The front of a torch lifter needs a fixed cover against sparks, through which the moving slide can still carry the torch.

x = 0 is the lifter's middle, z = 0 the lower end of its base. The cover lies on two end blocks, z = −20 to 0 and z = 420 to 445, which have M4 threads at x = ±10, z = −10 and 432.5. Over its side sheets the lifter is 134 mm wide. The slide's two ears pass forward at x = 49 to 64 on each side and sweep z = 20 to 400. The slide's body runs 4 mm behind the cover's rear face, and a shutter 6 mm ahead of that face.

Felt strips, 10 mm high and 134 mm long, are glued to the front at z = −1 and z = 421. Forty a year.

The cover has to leave two slots for the ears and close everything else. A flat 2 mm S235 sheet does it, laser-cut and powder-coated. That thickness leaves 4 mm to both the slide behind and the shutter ahead.

Outline: 134 mm wide and 465 mm high, flush with the side sheets and both end blocks. The sides are cut back to a 94 mm strip between z = 4 and 416. The ears then pass with 2 mm at the strip and 16 mm at each end of travel. The cut-outs run out to the edge, since a thin outer bar would only bend.

Full-width bands remain at top and bottom. They carry the felt over its whole length and hold the four 4.5 mm screw holes.

The part in FreeCAD (millimetres):

```python
"""Lifter cover."""

import FreeCAD as App
import Part
from FreeCAD import Vector

BACK = Vector(0, 1, 0)
SIDES = {"right": 1, "left": -1}
LIGHT_SHEET = 2


def grid(xs, ys):
    return [(x, y) for x in xs for y in ys]


def pair(distance, middle=0):
    return (middle - distance / 2, middle + distance / 2)


CLEAR = {3: 3.4, 4: 4.5, 5: 5.5, 6: 6.6, 8: 9, 10: 11, 12: 13.5, 16: 17.5, 20: 22}
LIFT_WIDE = 130
LIFT_LONG = 420
END_BLOCK_THICK = 20
BEARING_BLOCK_THICK = 25
BEARING_TOP = LIFT_LONG + BEARING_BLOCK_THICK
LIFT_COVER_WIDE = 94
LIFT_COVER_X = pair(20)
WIPER = (10, 5)
WIPER_Z = (-1, LIFT_LONG + 1)


def rectangle(xs, zs, corner):
    size = abs(xs[1] - xs[0]), abs(zs[1] - zs[0])
    box = Part.makeBox(size[0], LIGHT_SHEET, size[1], Vector(min(xs), 0, min(zs)))
    corners = [e for e in box.Edges if e.BoundBox.YLength > LIGHT_SHEET / 2]
    return box.makeFillet(corner, corners)


def rounds(spots, d):
    return [Part.makeCylinder(d / 2, LIGHT_SHEET, Vector(x, 0, z), BACK) for x, z in spots]


LIFT_COVER_SCREWS = grid(LIFT_COVER_X, (-END_BLOCK_THICK / 2, LIFT_LONG + BEARING_BLOCK_THICK / 2))

part = rectangle(pair(LIFT_WIDE + 2 * LIGHT_SHEET), (-END_BLOCK_THICK, BEARING_TOP), 4)
for side in SIDES.values():
    window = rectangle(
        (side * LIFT_COVER_WIDE / 2, side * LIFT_WIDE),
        (WIPER_Z[0] + WIPER[0] / 2, WIPER_Z[1] - WIPER[0] / 2),
        2,
    )
    part = part.cut(window)
part = part.cut(rounds(LIFT_COVER_SCREWS, CLEAR[4]))

result = part.removeSplitter()
Part.show(result)
```
